Design the straight link between shoulder and elbow of a robot arm. Lengths count from the shoulder's port face; the elbow's port face, Ø114, lies at 364 mm.

At the shoulder a fixed flange fills the first 10 mm. Its sleeve, Ø104.94 and 25 mm long, enters the link. The sleeve has twelve M5 threads at 22 mm, from 15° on in 30° steps, and a 5 mm key at 0°, centred at 14 mm. The link must come off again there, from outside, with nothing proud of its surface. A rubber collar, slid down over the link, then covers the first 32 mm and keeps the mist out. At the elbow a ring of Ø104.94, 10.2 mm deep, is joined for good, and may be of whatever metal you choose.

Wires run inside, and a long driver passes through to the elbow's screws on Ø86. Peak bending is 450 N·m. The surface is touched by people and wetted by mist. Needed: 800 a year.

Bending decides the section, and the driver's way needs it hollow. A drawn 6061-T6 tube, 114 × 5 mm, is level with the elbow's port and comes nearly finished; a casting would need a long core for the same shape.

Both ends are bored to Ø105 on the lathe, so that they centre on their neighbours whatever the drawn bore does. The weakest section is there: 450,000 / 40,800 = 11 MPa, or about 19 MPa with the full width of the countersinks taken out.

The root has twelve 5.5 mm holes, countersunk to 11.8 mm for the 11.2 mm heads, and an open slot 7.5 mm long for the key. The heads are flat and the tube is round, so in countersinks of 11.2 mm their sides would stand up to 0.28 mm proud. At 11.8 mm the heads sit 0.3 mm deeper, just under the surface. The far end has an inside bevel, 2 mm wide and 4 mm deep, as half of a weld groove. The weld is reached from the end face and leaves the outside smooth. The ring is of 6061 too, so that it can be welded to the tube. Beside the seam the tube softens to a yield of about 105 MPa, still over nine times the 11 MPa. The tube is 353.7 mm long, which keeps it 0.3 mm off the elbow's face, so that the ring inside does the seating. It is painted.

The part in FreeCAD (millimetres):

```python
"""Upper arm tube. Slid onto the root flange's sleeve once that is screwed to the shoulder; its slot takes the key.

z = 0 is the tube's root end, 10 mm from the shoulder's port face; +z runs to the elbow.
"""

import FreeCAD as App
import Part
from FreeCAD import Vector
from math import cos, radians, sin

UPPER_ARM = 520
CLEARANCE = 5.5
COUNTERSUNK_HEAD = 11.2  # ISO 10642
PLAY = 0.06
LEAD, EDGE = 0.5, 0.3  # lead-in chamfer, broken edge
LARGE_PORT, LARGE_DOWEL = 88, 5
MEDIUM_PORT = 68
UPPER_D = 114
UPPER_WALL = 5
TUBE_SEAT, WELD_BEVEL, WELD_LAND = 1, 2, 1  # a tube's ends are bored this much over its inside; each flank of the weld's groove, and the wall less its depth
UPPER_SPAN = UPPER_ARM - LARGE_PORT - MEDIUM_PORT
ROOT_THICK = 10
ROOT_SLEEVE = 25
CROSS_COUNT, CROSS_LEVEL = 12, 12  # countersunk screws through the tube into the root flange's sleeve
CROSS_SINK = 0.3  # how far their flat heads sit below the tube's crown, so that their sides don't stand proud
KEY_SLOT = 7.5
KEY_CORNER = 2
UPPER_END_THICK = 10.5


def radial(angle, radius, z):
    """A face that looks outward from the z axis."""
    out = Vector(cos(radians(angle)), sin(radians(angle)), 0)
    return App.Placement(out * radius + Vector(0, 0, z), App.Rotation(Vector(0, 0, 1), out))


def turned(outline):
    """A round piece from its half section, given as (radius, z)."""
    points = [Vector(r, 0, z) for r, z in outline]
    face = Part.Face(Part.makePolygon(points + points[:1]))
    return face.revolve(Vector(0, 0, 0), Vector(0, 0, 1), 360)


def tube_outline(d, wall, length, root_seat, end_seat):
    """A drawn tube with both ends bored to a shoulder, and the far one bevelled for the weld."""
    outside, bore = d / 2, d / 2 - wall
    seat = bore + TUBE_SEAT / 2
    return [(seat, LEAD), (seat + LEAD, 0), (outside - EDGE, 0), (outside, EDGE),
            (outside, length - EDGE), (outside - EDGE, length),
            (seat + WELD_BEVEL, length), (seat, length - wall + WELD_LAND), (seat, length - end_seat),
            (bore, length - end_seat), (bore, root_seat), (seat, root_seat)]


def cross_faces(d, z):
    """A face for each screw through the upper arm's root."""
    # Screws stand half a step off the dowel, which lies on the x axis.
    return [radial(180 / CROSS_COUNT + 360 * k / CROSS_COUNT, d / 2, z + CROSS_LEVEL) for k in range(CROSS_COUNT)]


tube = turned(tube_outline(UPPER_D, UPPER_WALL, UPPER_SPAN - ROOT_THICK - EDGE, ROOT_SLEEVE + 1, UPPER_END_THICK - EDGE))

# countersunk holes, with the cutter carried 1 mm out of the tube
hole_r, sink_r = CLEARANCE / 2, COUNTERSUNK_HEAD / 2 + CROSS_SINK
depth = UPPER_WALL + 1
cutter = turned([(0, 1), (sink_r + 1, 1), (hole_r, hole_r - sink_r), (hole_r, -depth), (0, -depth)])
holes = [cutter.transformed(face.toMatrix()) for face in cross_faces(UPPER_D, 0)]

# key slot, open at the root end
KEY_WIDTH = LARGE_DOWEL + PLAY
slot = Part.makeBox(depth + 1, KEY_WIDTH, 2 * KEY_SLOT, Vector(UPPER_D / 2 - depth, -KEY_WIDTH / 2, -KEY_SLOT))
slot = slot.makeFillet(KEY_CORNER, [e for e in slot.Edges if e.BoundBox.XLength > depth])

result = tube.cut(holes + [slot])
Part.show(result)
```
